Between jobs, the polished fibre face of an MPO plug needs a cover that stays on in a tool bag and comes off with two fingers. Nothing may touch the face.

Measure from the tip of the plug's nose. The nose is 8.44 x 4.94 mm and straight for 5.8 mm back; there it starts to widen. One flat side carries a key, 2.5 mm wide and 0.7 mm high, running 7 mm back from the tip. The ferrule, 6.4 x 2.5 mm, stands 1 mm out of the tip, through an opening of 6.8 x 2.8 mm; the rim round that opening may be touched.

Technicians fit the cover without looking which way up it is. It sees -40 to 85 °C. Quantity: 100,000 a year.

A soft cover grips without scratching and forgives size scatter, so it is LDPE, moulded with 0.9 mm walls and parted at its mouth.

It goes 5.5 mm over the nose, just short of where the nose widens. At the closed end a ledge meets the rim of the tip. Beyond the ledge the room is 2 mm deep, so the face, 1 mm out, keeps 1 mm of air.

The cavity clears the nose by 0.1 mm a side and opens towards the mouth with draft. Only two ribs grip, one on each narrow flank, 0.8 mm wide and 0.15 mm tight, with a 1 mm lead. I estimate 5 to 7 N to pull it off, to be tested.

Room for the key is provided above and below, so the cap fits either way up.

The part in FreeCAD (millimetres):

```python
"""Dust cap. x runs from its mouth to its closed end; the tip of the plug's nose lies at x = 5.5."""

import math

import FreeCAD as App
import Part
from FreeCAD import Vector

DRAFT = 0.5
PLAY = 0.1  # a side, between mouldings
CORNER_R = 0.3
NOSE_W, NOSE_H = 8.44, 4.94
KEY_W = 2.5
KEY_H = 0.7
CAP_WALL, CAP_DEPTH, CAP_LEDGE, CAP_ROOM_L = 0.9, 5.5, 0.7, 2
CAP_RIB_W, CAP_RIB_LEAD, CAP_GRIP = 0.8, 1, 0.15

ORIGIN = Vector(0, 0, 0)
X, Y, Z = Vector(1, 0, 0), Vector(0, 1, 0), Vector(0, 0, 1)


def polygon_face(points):
    """A flat face with the given corners."""
    return Part.Face(Part.makePolygon(points + points[:1]))


def drafted_block(x, width, height, radius, length):
    """A rounded block across the plug at x, which narrows along +x."""
    end = x + length
    end_r = radius - length * math.tan(math.radians(DRAFT))
    y, z = width / 2 - radius, height / 2 - radius  # the corners' axis

    wide = polygon_face([
        Vector(x, -y - radius, -z),
        Vector(end, -y - end_r, -z),
        Vector(end, y + end_r, -z),
        Vector(x, y + radius, -z),
    ]).extrude(Vector(0, 0, 2 * z))
    tall = polygon_face([
        Vector(x, -y, -z - radius),
        Vector(x, -y, z + radius),
        Vector(end, -y, z + end_r),
        Vector(end, -y, -z - end_r),
    ]).extrude(Vector(0, 2 * y, 0))

    # quarter cones at the corners
    corner = polygon_face([
        Vector(x, y, z),
        Vector(end, y, z),
        Vector(end, y + end_r, z),
        Vector(x, y + radius, z),
    ]).revolve(Vector(x, y, z), X, 90)
    across = corner.mirror(ORIGIN, Y)
    corners = [corner, across, corner.mirror(ORIGIN, Z), across.mirror(ORIGIN, Z)]

    return wide.multiFuse([tall] + corners).removeSplitter()


def cap_form(wall):
    """The dust cap's room, plus wall all round. It takes the key either way up; its ledge meets the housing's tip and keeps the face clear."""
    over = 2 * (PLAY + wall)
    depth = CAP_DEPTH + wall
    flare = depth * math.tan(math.radians(DRAFT))  # a side, at the mouth
    mouth = over + 2 * flare
    nose = drafted_block(0, NOSE_W + mouth, NOSE_H + mouth, CORNER_R + wall + flare, depth)
    key = drafted_block(
        0, KEY_W + 2 * PLAY + mouth, NOSE_H + 2 * KEY_H + mouth, PLAY + wall + flare, depth
    )
    tip = drafted_block(
        depth,
        NOSE_W - 2 * CAP_LEDGE + over,
        NOSE_H - 2 * CAP_LEDGE + over,
        CORNER_R + wall,
        CAP_ROOM_L,
    )
    return nose.fuse(key).fuse(tip).removeSplitter()


outside, room, crest, foot = cap_form(CAP_WALL), cap_form(0), NOSE_W / 2 - CAP_GRIP, NOSE_W / 2 + 2 * PLAY

# ribs, which grip the nose's flanks
rib = polygon_face([
    Vector(0, foot, -CAP_RIB_W / 2),
    Vector(CAP_RIB_LEAD, crest, -CAP_RIB_W / 2),
    Vector(CAP_DEPTH, crest, -CAP_RIB_W / 2),
    Vector(CAP_DEPTH, foot, -CAP_RIB_W / 2),
]).extrude(Vector(0, 0, CAP_RIB_W))

cap = outside.cut(room).fuse(rib).fuse(rib.mirror(ORIGIN, Y)).removeSplitter()

result = cap
Part.show(result)
```
